A robot's goods bay is closed by a door that swings 95 degrees about the body's upright axis, inside the shell, on a lower and an upper steel link; 3,000 a year are needed. Taking the lower link's underside as z = 0, the upper link's top is at z = 319; both are 3 mm thick, end at radius 180.5, and have M3 threads at radius 174, straight ahead and 35 degrees to each side. The opening it must cover is 261 wide and 288 high from z = 18, its frame ends inward at radius 187, the bay ends at radius 178 between the links, and the drive gives way at 1.2 N m.

Between bay and frame there are 9 mm, so the door is a thin curved sheet that keeps its radius as it turns.

- **Sheet:** 3 mm thick with an outer radius of 184. That leaves 3 mm to the frame and 3 to the bay.
- **Cover:** 96 degrees of arc span 273 mm, about 6 more than the opening at each side. At 324 mm tall it laps 20 below and 15 above.
- **Tabs:** three lie under the lower link and three on the upper one, so the links stand between them and the door can't drop. Screws enter from below and above, clear of the bay.
- **Process:** moulded ABS, painted grey. The tabs run straight back along the mould's opening, not toward the axis, so no slides are needed; their 3.4 mm holes are drilled in a jig. With parallel faces the tabs would drag in the mould over their depth of up to 14 mm, so each tapers toward its tip by half a degree a side, from about 2.4 mm thick at the sheet to 2.1. That leaves 0.13 mm between tab and link at each screw, which the screw draws shut. The edge gate is under the lower rim, out of sight.

The part in build123d (millimetres):

```python
"""Hatch door. It turns about z and its front faces +y. Heights count from the floor: the lower link's underside is at z = 575."""

import math
from build123d import *

UP = (Align.CENTER, Align.CENTER, Align.MIN)
FAR = 300  # a distance from the axis that lies outside the robot
CLEAR = {3: 3.4, 4: 4.5, 5: 5.5}  # clearance holes, ISO 273 medium
TAB_T = 2.5
DOOR_R = 184
DOOR_T = 3
DOOR_ARC = 96
DOOR_TAB_W = 11
DOOR_TAB_DRAFT = 0.5  # a side, along the mould's opening
DOOR_TAB_ROOT = 15  # from a tab's screw forward to its full section, so that all of it outside the sheet has draft
LINK_Z = 575
UPPER_LINK_Z = 891
LINK_T = 3
DOOR_SCREW_R = 174


def polar(radius, bearing):
    return radius * math.cos(math.radians(bearing)), radius * math.sin(math.radians(bearing))


def tan(degrees):
    return math.tan(math.radians(degrees))


DOOR_TABS = [polar(DOOR_SCREW_R, a) for a in (55, 90, 125)]


def peg(plane, diameter, length, draft=0):
    """A round post from the plane along its z, which widens by the draft."""
    with BuildPart(plane) as post:
        if draft:
            Cone(diameter / 2, diameter / 2 + length * tan(draft), length, align=UP)
        else:
            Cylinder(diameter / 2, length, align=UP)
    return post.part


def tab_holes(points, z, diameter=CLEAR[4]):
    return [peg(Plane((x, y, z - 1)), diameter, TAB_T + 2) for x, y in points]


drilled = True

low, high = LINK_Z - TAB_T, UPPER_LINK_Z + LINK_T
with BuildPart() as tab:  # its screw stands at the origin, and it tapers toward its tip
    with BuildSketch(Plane.XZ.offset(-DOOR_TAB_ROOT)):
        Rectangle(DOOR_TAB_W, TAB_T)
    extrude(amount=DOOR_TAB_ROOT + DOOR_TAB_W / 2, taper=DOOR_TAB_DRAFT)
    fillet(tab.edges().filter_by(Axis.Z).group_by(Axis.Y)[0], 4)
with BuildPart() as door:
    add([Pos(x, y, z + TAB_T / 2) * tab.part for x, y in DOOR_TABS for z in (low, high)])  # tabs for the two links
    Cylinder(DOOR_R - 1, 2 * high, align=UP, mode=Mode.INTERSECT)
    with BuildSketch(Plane.XY.offset(low)):
        Circle(DOOR_R)
        Circle(DOOR_R - DOOR_T, mode=Mode.SUBTRACT)
        Polygon((0, 0), polar(FAR, 90 - DOOR_ARC / 2), polar(FAR, 90 + DOOR_ARC / 2), align=None, mode=Mode.INTERSECT)
    extrude(amount=high + TAB_T - low)
    if drilled:
        add(tab_holes(DOOR_TABS, low, CLEAR[3]) + tab_holes(DOOR_TABS, high, CLEAR[3]), mode=Mode.SUBTRACT)

result = door.part
```
